Status light has to cross a lever that closes in front of a lamp. Datum: the lamp's axis where it meets the lever's front face; distances run rearward.

- The lever's front wall is 1.4 mm thick, with a 2.2 mm hole on the axis. Behind it is a channel, from 1.8 mm below the axis to 1.3 mm above.
- The lever ends 6.7 mm back. A fixed light pipe, 1.5 mm in diameter, ends at 7.05 mm; the lever swings away from it, so nothing may stand out at the rear.
- Fingers push on the front face and must not push the part through.
- It goes in from behind and stays without glue.
- Two to a drive, 400,000 a year.

Light needs a clear, polished path, so I mould this in polycarbonate: a 2 mm rod, a little wider than the light pipe that feeds it. It starts 0.2 mm behind the lever's face, out of reach of scratches, and ends at 6.5 mm, which is 0.2 mm inside the lever. The air gap to the pipe is 0.55 mm.

The rod is 0.2 mm smaller than the hole. Four ribs, 0.4 mm wide, fill the difference and stand 0.045 mm beyond the hole's wall, so they crush as the lens is pressed in and hold it without a tight tolerance.

Two wings, 4 mm across, 1.2 mm high and 1 mm thick, seat against the back of the wall. They set the depth and fit the channel's height. They can't stop a finger, which pushes the lens back, off the wall; the ribs must do that. They touch the hole over 4 x 0.4 x 1.2 = 1.9 mm². If creep leaves 15 MPa there, a quarter of polycarbonate's yield stress, friction at 0.2 holds about 6 N. A hard push of 30 N, spread over 1 cm² of fingertip, puts about 1 N on the 2.2 mm hole. A pen's point can beat the ribs, and with the lever open nothing stands behind the lens. The gate goes on a wing, which leaves both end faces clean for the light.

The part in OpenSCAD (millimetres):

```openscad
// Lens. Carries a pipe's light on through the lever. Four ribs crush in the window, and two wings seat behind it.
//
// The lamp's axis is the Y axis, which runs rearward; the lever's front face is at y = -20.5.

$fn = 96;

LEVER_FRONT = -20.5;
LEVER_WALL = 1.4;
LAMP_D = 2.2;
LENS_D = 2;
LENS_Y = [-20.3, -14];
CRUSH_W = 0.4;
CRUSH = 0.045;
WING = [4, 1.2];

floor = LEVER_FRONT + LEVER_WALL;

// The upright plane at y, facing the front.
module across(y) {
    translate([0, y, 0]) rotate([90, 0, 0]) children();
}

module ribs() {
    across(floor)
        linear_extrude(floor - LENS_Y[0])
            intersection() {
                union() {
                    square([2 * LAMP_D, CRUSH_W], center = true);
                    square([CRUSH_W, 2 * LAMP_D], center = true);
                }
                circle(d = LAMP_D + 2 * CRUSH);
            }
}

module wings() {
    across(floor)
        mirror([0, 0, 1])
            linear_extrude(1)
                square(WING, center = true);
}

module lens() {
    union() {
        across(LENS_Y[1])
            cylinder(d = LENS_D, h = LENS_Y[1] - LENS_Y[0]);
        ribs();
        wings();
    }
}

lens();
```
